A servo stands shaft down in an open-topped housing on a drone's spray head, and this part closes the housing and holds the servo so that it cannot sink 0.3 mm onto the bearing beneath it. From the shaft's axis, x forward, the housing's top runs from x = -30 to 15 and y = ±12.5 mm, with M2 threads at x = -27, y = ±8.5 and x = 12.5, y = ±6.5; the servo's top is level with it and has M2 threads at x = -21 and -12, y = ±6.5. The servo weighs about 40 g, its torque reaches 2 N m, its pocket in the housing leaves 0.2 mm of play a side, the place is open to rain and spray, and 100 a year are wanted.

Housing and servo end at the same height, so a flat plate can bolt to both. The servo then hangs from the plate, and the 0.3 mm beneath it stays open. Countersunk heads leave no play, so the plate and its screws hold the servo against its torque before the pocket's walls can. The servo's four screws lie 7.9 mm from their middle, so 2 N m puts about 63 N across each, and at most 24 N across each of the housing's, which lie wider apart. A stainless M2 screw bears several hundred. With that and 40 g to carry, strength is no issue; the plate has to stay flat and leave room for screw heads.

It is 2 mm 5052 sheet, which resists weather well. Eight 2.2 mm holes are countersunk to 4.5 mm. Each countersink is 1.15 mm deep, so the heads lie flush and 0.85 mm of straight hole remains under them. In thinner sheet the cones would nearly break through.

The outline is 47 x 27 mm with rounded corners, 1 mm beyond the housing all round. The blank is laser-cut, and the holes are then drilled and countersunk in a jig, because their positions must suit two parts at once. Black anodising finishes it.

The part in CadQuery (millimetres):

```python
"""Head cap."""

import cadquery as cq

SIDES = [-1, 1]
M2_CLEAR = 2.2
SERVO_SCREWS = [(x, s * 6.5) for x in (-21, -12) for s in SIDES]
BASE_XS = (-30, 15)
BASE_HALF = 12.5
CAP_T, CAP_LIP, CAP_SCREWS = 2, 1, [(x, s * y) for x, y in ((-27, 8.5), (12.5, 6.5)) for s in SIDES]

cap = (
    cq.Workplane("XY", origin=(sum(BASE_XS) / 2, 0, 0))
    .box(
        BASE_XS[1] - BASE_XS[0] + 2 * CAP_LIP,
        2 * (BASE_HALF + CAP_LIP),
        CAP_T,
        centered=(True, True, False),
    )
    .edges("|Z")
    .fillet(4.5 + CAP_LIP)
    .faces(">Z")
    .workplane(origin=(0, 0, CAP_T))
    .pushPoints(CAP_SCREWS + SERVO_SCREWS)
    .cskHole(M2_CLEAR, 4.5, 90)
)

result = cap
```
